Sheets of 1 to 5 mm with a 20 mm hole are located and clamped on this part, at the front of a feed slide. Datum: its axis and rear face; "out" is one fixed sideways direction.

Behind is the nose: 28 mm bore, 9.5 mm deep; four M4 threads on a 26.2 mm square; a 4 mm dowel 18.5 mm from the axis, opposite to "out". The sheet lies 18 mm ahead.

A hook 6 mm thick works through the part. Its 13 mm wide barb must pass through at assembly, then presses the sheet from 10 to 13.5 mm out with 963 N. Between face and datum its shank sweeps from 5 mm inward to 14 mm out, and behind the datum further out. A 5 mm pin, 20 mm long, guides it: square to the hook, 4.5 mm behind the datum and 4.5 mm out, held on both sides.

The feed adds 483 N, 15 mm off axis. Welding spatter; 24 yearly.

The sheet has to be squeezed against solid metal, yet the hook needs a way through just beside that spot. So there are two slots, both 6.3 mm wide. The one in the face ends at the boss's edge, 9.95 mm out, and is just long enough for the barb to pass. The longer one for the shank starts 6 mm below the face. That leaves a 6 mm anvil under the barb.

The boss is 19.9 mm across and 6 mm high, with a lead-in for the sheet's hole and a window for the barb. The disc is 55 mm across, and a cone brings its face down to 48 mm.

The window is 6.3 mm wide and runs right across the boss, down to the face, though the barb needs it on one side only. Inward, the face slot ends 8.35 mm from the axis, while the lead-in brings the boss's tip down to a radius of 8.45 mm: a window on the barb's side alone would leave a hardened edge only 0.1 mm thick there, which the sheets would chip. The two halves still locate the sheet.

A 28 mm spigot, 9 mm long, centres it in the nose and holds the guide pin. The pin's hole is blind, with a 3 mm knock-out hole at its end.

It is turned and milled from 16MnCr5. Face and boss are then case-hardened against wear, over a tough core, and ground together with the spigot.

The part in build123d (millimetres):

```python
"""Clamping disc."""

import math
from typing import NamedTuple
from build123d import *

PX = (1, 0, 0)
MX = (-1, 0, 0)
PZ = (0, 0, 1)
MZ = (0, 0, -1)
DOWN = (Align.CENTER, Align.CENTER, Align.MAX)
EDGE = 0.5  # chamfer on milled and turned edges
LEAD = 0.4  # chamfer at the mouth of a hole
DRILL_POINT = 140
CLEARANCE = {4: 4.5, 5: 5.5, 6: 6.6, 8: 9, 10: 11}
COUNTERBORE = {4: 8, 5: 9.5, 6: 11, 8: 15}
AXIS_Z = 33
SLIDE_FRONT = -299
PILOT_PLAY = 0.04
NOSE_L = 51
DISC_Y, DISC_D, DISC_T, DISC_FACE_D, DISC_CONE_L = 26, 55, 18, 48, 8
NOTCH_W, NOTCH_DEPTH = 9, 6
BOSS_D, BOSS_H, BOSS_LEAD = 19.9, 6, 1.5  # locates the sheet by a 20 mm hole
DISC_SPIGOT_D, DISC_SPIGOT_L, DISC_NECK_R, DISC_SCREW_R = 28, 9, 0.5, 18.5
NOSE_FRONT = SLIDE_FRONT - NOSE_L
FACE_X = NOSE_FRONT - DISC_T  # the sheet lies here
HOOK_GAP = 6.3
ANVIL_T, FACE_SLOT_ENDS = 6, (-5.2, 6.8)  # in the face the hook's slot ends with the boss, so the barb presses the sheet on solid steel
REAR_SLOT_ENDS = (-7.2, 17.5)  # room for the hook's shank behind that anvil
CAM_PIN = (22.5, 4.5)
CAM_PIN_D = 5
CAM_PIN_L = 20
CAM_SPOT_D, CAM_SPOT_Z, KNOCK_OUT_D = 6.2, 11, 3
NOSE_AT = Vector(NOSE_FRONT, DISC_Y, AXIS_Z)
HOOK_AT = Vector(FACE_X, DISC_Y, AXIS_Z)
CAM_PIN_AT = HOOK_AT + Vector(*CAM_PIN)


class Holes(NamedTuple):
    """Equal holes, drilled the same way."""
    way: tuple
    at: list  # their mouths
    drill: float
    depth: float  # at the drill's full diameter
    through: bool = False
    finish: str = ""  # "tap" or "ream"
    size: float = 0
    size_depth: float = 0
    pitch: float = 0
    sink: float = 0  # counterbore
    sink_depth: float = 0
    lead: float = LEAD

    @property
    def point(self):
        return self.drill / 2 / math.tan(math.radians(DRILL_POINT / 2))

    @property
    def mouth(self):
        return self.sink or self.size or self.drill


def drilled(d, depth, way, at, through=False, sink=0, sink_depth=0, lead=LEAD):
    return Holes(way, at, d, depth, through, sink=sink, sink_depth=sink_depth, lead=lead)


def recessed(d, depth, way, at, lead=0):
    """A flat-bottomed recess: a pilot, or a seat round a hole that comes from the other side."""
    return drilled(0, depth, way, at, True, d, depth, lead)


def counterbored(size, wall, way, at, sink_depth=None):
    """For socket screws, whose heads lie just under the face."""
    return drilled(CLEARANCE[size], wall, way, at, True, COUNTERBORE[size], sink_depth or size + 0.4)


def reamed(d, depth, way, at, through=False):
    return Holes(way, at, round(d - 0.2, 1), depth + (0 if through else 1), through, "ream", d, depth)


def on_x(x, spots):
    return [Vector(x, y, z) for y, z in spots]


def on_z(z, spots):
    return [Vector(x, y, z) for x, y in spots]


def grid(u, v, pitch_u=0, pitch_v=0, count_u=2, count_v=2):
    """Spots centred on (u, v); without a pitch there is one row."""
    row = lambda middle, pitch, count: [middle + pitch * (k - (count - 1) / 2) for k in range(count)] if pitch else [middle]
    return [(a, b) for a in row(u, pitch_u, count_u) for b in row(v, pitch_v, count_v)]


def about(origin, table):
    """The same holes, measured from a piece's own origin."""
    return {name: holes._replace(at=[spot - origin for spot in holes.at]) for name, holes in table.items()}


def cut_holes(table):
    """Cuts each set of holes in the piece that is being built."""
    for h in table.values():
        mouths = [Plane(spot, z_dir=-Vector(h.way)) for spot in h.at]
        with Locations(*mouths):
            for d, depth in ((h.drill, h.depth), (h.size, h.size_depth), (h.sink, h.sink_depth)):
                if d:
                    Cylinder(d / 2, depth, align=DOWN, mode=Mode.SUBTRACT)
            if h.lead:
                Cone(h.mouth / 2, h.mouth / 2 + h.lead, h.lead, align=DOWN, mode=Mode.SUBTRACT)
        if not h.through:
            with Locations(*[mouth.offset(-h.depth) for mouth in mouths]):
                Cone(0, h.drill / 2, h.point, align=DOWN, mode=Mode.SUBTRACT)


DISC_SCREWS = grid(DISC_Y, AXIS_Z, DISC_SCREW_R * math.sqrt(2), DISC_SCREW_R * math.sqrt(2))
DISC_DOWEL = [(DISC_Y - DISC_SCREW_R, AXIS_Z)]
CAM_PIN_SPOT = [(CAM_PIN_AT.X, CAM_PIN_AT.Y)]
DISC_HOLES = about(NOSE_AT, {
    "nose screws": counterbored(4, DISC_T, PX, on_x(FACE_X, DISC_SCREWS), 6)._replace(lead=0),
    "nose dowel": drilled(4.1, 8, MX, on_x(NOSE_FRONT, DISC_DOWEL)),  # it only clocks the disc
    "cam pin spot face": recessed(CAM_SPOT_D, DISC_SPIGOT_D / 2 - CAM_SPOT_Z, MZ, on_z(AXIS_Z + DISC_SPIGOT_D / 2, CAM_PIN_SPOT)),
    "cam pin": reamed(CAM_PIN_D, CAM_SPOT_Z + CAM_PIN_L / 2, MZ, on_z(AXIS_Z + CAM_SPOT_Z, CAM_PIN_SPOT))._replace(depth=CAM_SPOT_Z + CAM_PIN_L / 2 + EDGE),
    "knock-out": drilled(KNOCK_OUT_D, DISC_SPIGOT_D / 2, PZ, on_z(AXIS_Z - DISC_SPIGOT_D / 2, CAM_PIN_SPOT), through=True, lead=0),
})


def turned(corners, axis=Axis.Z):
    """Adds a half section, given as (radius, place along the axis), turned about X or Z."""
    with BuildSketch(Plane.XZ if axis == Axis.Z else Plane.XY) as half:
        Polygon(*(corners if axis == Axis.Z else [(x, r) for r, x in corners]), align=None)
    revolve(half.sketch, axis)


def disc_slot(ends):
    with BuildSketch(Plane.YZ) as shape:
        with Locations((sum(ends) / 2, 0)):
            SlotCenterToCenter(ends[1] - ends[0], HOOK_GAP)
    return shape.sketch


def disc_notch():
    with BuildSketch(Plane.YZ) as shape:
        with Locations((0, DISC_D / 2 - NOTCH_DEPTH + NOTCH_W)):
            SlotOverall(2 * NOTCH_W, NOTCH_W, rotation=90)
    return shape.sketch


def disc_section():
    boss, rim, spigot = BOSS_D / 2, DISC_D / 2, (DISC_SPIGOT_D - PILOT_PLAY) / 2
    return [(0, -DISC_T - BOSS_H), (boss - BOSS_LEAD, -DISC_T - BOSS_H), (boss, BOSS_LEAD - DISC_T - BOSS_H), (boss, -DISC_T), (DISC_FACE_D / 2, -DISC_T),
            (rim, DISC_CONE_L - DISC_T), (rim, -EDGE), (rim - EDGE, 0), (spigot, 0), (spigot, DISC_SPIGOT_L - EDGE), (spigot - EDGE, DISC_SPIGOT_L), (0, DISC_SPIGOT_L)]


with BuildPart() as disc:
    turned(disc_section(), Axis.X)
    fillet(disc.edges().filter_by(GeomType.CIRCLE).sort_by_distance((0, 0, 0))[0], DISC_NECK_R)
    extrude(disc_notch(), DISC_T, dir=MX, mode=Mode.SUBTRACT)
    extrude(disc_slot(FACE_SLOT_ENDS), DISC_T + BOSS_H, dir=MX, mode=Mode.SUBTRACT)  # way for the hook
    extrude(Pos(ANVIL_T - DISC_T, 0, 0) * disc_slot(REAR_SLOT_ENDS), DISC_T + DISC_SPIGOT_L, dir=PX, mode=Mode.SUBTRACT)
    with Locations((-DISC_T, 0, 0)):  # window for the barb, right across the boss so that no thin edge stays at the slot's inward end
        Box(BOSS_H, 2 * BOSS_D, HOOK_GAP, align=(Align.MAX, Align.CENTER, Align.CENTER), mode=Mode.SUBTRACT)
    cut_holes(DISC_HOLES)

result = disc.part
```
